This part carries a 200 kg hoist from inside a slotted aluminium rail. All positions are (along the rail, up) in mm from the first axle's centre.

- Two axles with 16.04 mm seats, at (0, 0) and (190, 0). They must not turn or slide.
- Two 16 mm hanger pins at (85, -73) and (207, -73), between cheeks 13.1 apart.
- Rail lips from -50 to -40, with a slot 20.6 wide. The chamber above reaches +44.
- Two side rollers, 19 across, run in the slot at -30 and 276 along. They hang on M6 screws from faces at -41.
- An M6 screw for the counter rollers crosses at (245, -60).
- The housing's roof lies at -105.

The load is 2.4 kN midway between the axles, which puts 2.2 kN on the first pin. Dry hall, walking pace. We need 600 a year.

Everything hangs through a 20.6 mm slot, so one flat plate does the job. At 12.7 mm thick it leaves about 4 mm on each side, fits between the cheeks and is thick enough for M6 threads in its edge.

It is S355, laser cut to a 334 x 119 mm outline. The load is small for it: 2,190 N on a 16 mm pin gives 2,190 / (16 × 12.7) = 11 MPa.

A laser edge isn't good enough for a press fit, so the axle holes are bored to 16.0 for the 16.04 seats. The pin holes are 16.3, so that the hoist can be pinned on overhead. Two noses reach past the axles, with M6 threads 11 mm deep in their lower edges for the side rollers. Below the slot the plate narrows to the two pins and ends 11 mm above the roof. A 130 x 30 window between the axles takes out 0.37 kg.

CAD program (CadQuery, mm):

```python
"""Trolley plate. x runs along the rail and y up; the first axle's centre, the brief's datum, is at x = -165, y = 213"""

import cadquery as cq

PITCH = {2: 0.4, 3: 0.5, 4: 0.7, 5: 0.8, 6: 1, 8: 1.25, 10: 1.5, 12: 1.75, 16: 2}
TAP_DRILL = {2: 1.6, 3: 2.5, 4: 3.3, 5: 4.2, 6: 5, 8: 6.8, 12: 10.2, 16: 14}
CLEAR = {2: 2.4, 3: 3.4, 4: 4.5, 5: 5.5, 6: 6.6, 8: 9, 10: 11}
SIDE_ROLLER = (6, 19, 6)
PIN_Y = (-80, 42)
PIN_Z = 140
PIN_D = 16
TROLLEY_T, TROLLEY_Y, AXLE_Y, NOSE_Z, AXLE_UNDER, ROLLER_IN = 12.7, (-209, 125), (-165, 25), 172, 25, 14  # the loaded hoist's weight falls midway between the axles
WHEEL_D = 80
AXLE_D = 16
COUNTER_Y = 80
COUNTER_GAP = 0.6
RAIL_Z = 163
LIP_T = 10
LIP_Z = RAIL_Z + LIP_T
AXLE_Z, COUNTER_Z = LIP_Z + WHEEL_D / 2, RAIL_Z - COUNTER_GAP - SIDE_ROLLER[1] / 2


def tap_depth(d, depth):
    return depth + 2.5 * PITCH[d]


def tapped(d, depth):
    """A blind thread down from z = 0, and the tap drill's hole under it."""
    core, deep = TAP_DRILL[d], tap_depth(d, depth)
    profile = [(0, 0), (d / 2, 0), (d / 2, -depth), (core / 2, -depth), (core / 2, -deep), (0, -deep - 0.3 * core)]
    return cq.Workplane("XZ").polyline(profile).close().revolve(360, (0, 0), (0, 1))


ROLLER_Y = (TROLLEY_Y[0] + ROLLER_IN, TROLLEY_Y[1] - ROLLER_IN)
# a third number rounds that corner
TROLLEY_OUTLINE = [(PIN_Y[0] - 20, PIN_Z - 21, 14), (PIN_Y[1] + 20, PIN_Z - 21, 14), (COUNTER_Y + 16, PIN_Z, 10), (COUNTER_Y + 16, NOSE_Z, 3), (TROLLEY_Y[1], NOSE_Z, 2), (TROLLEY_Y[1], AXLE_Z + AXLE_UNDER, 4),
                   (TROLLEY_Y[0], AXLE_Z + AXLE_UNDER, 4), (TROLLEY_Y[0], NOSE_Z, 2), (PIN_Y[0] - 70, NOSE_Z, 10)]
TROLLEY_WINDOW = (sum(AXLE_Y) / 2, AXLE_Z - 8, 130, 30)

plate = cq.Workplane("XY").polyline([p[:2] for p in TROLLEY_OUTLINE]).close().extrude(TROLLEY_T / 2, both=True)
for u, v, r in TROLLEY_OUTLINE:
    plate = plate.edges(cq.selectors.NearestToPointSelector((u, v, 0))).fillet(r)

window = cq.Workplane("XY").center(*TROLLEY_WINDOW[:2]).slot2D(*TROLLEY_WINDOW[2:]).extrude(TROLLEY_T, both=True)
plate = plate.cut(window)

for d, places in ((PIN_D + 0.3, [(y, PIN_Z) for y in PIN_Y]), (AXLE_D, [(y, AXLE_Z) for y in AXLE_Y]), (CLEAR[6], [(COUNTER_Y, COUNTER_Z)])):
    plate = plate.faces(">Z").workplane(origin=(0, 0, 0)).pushPoints(places).hole(d)

for y in ROLLER_Y:
    plate = plate.cut(tapped(6, 11).rotate((0, 0, 0), (1, 0, 0), 90).translate((y, NOSE_Z, 0)))

result = plate
```
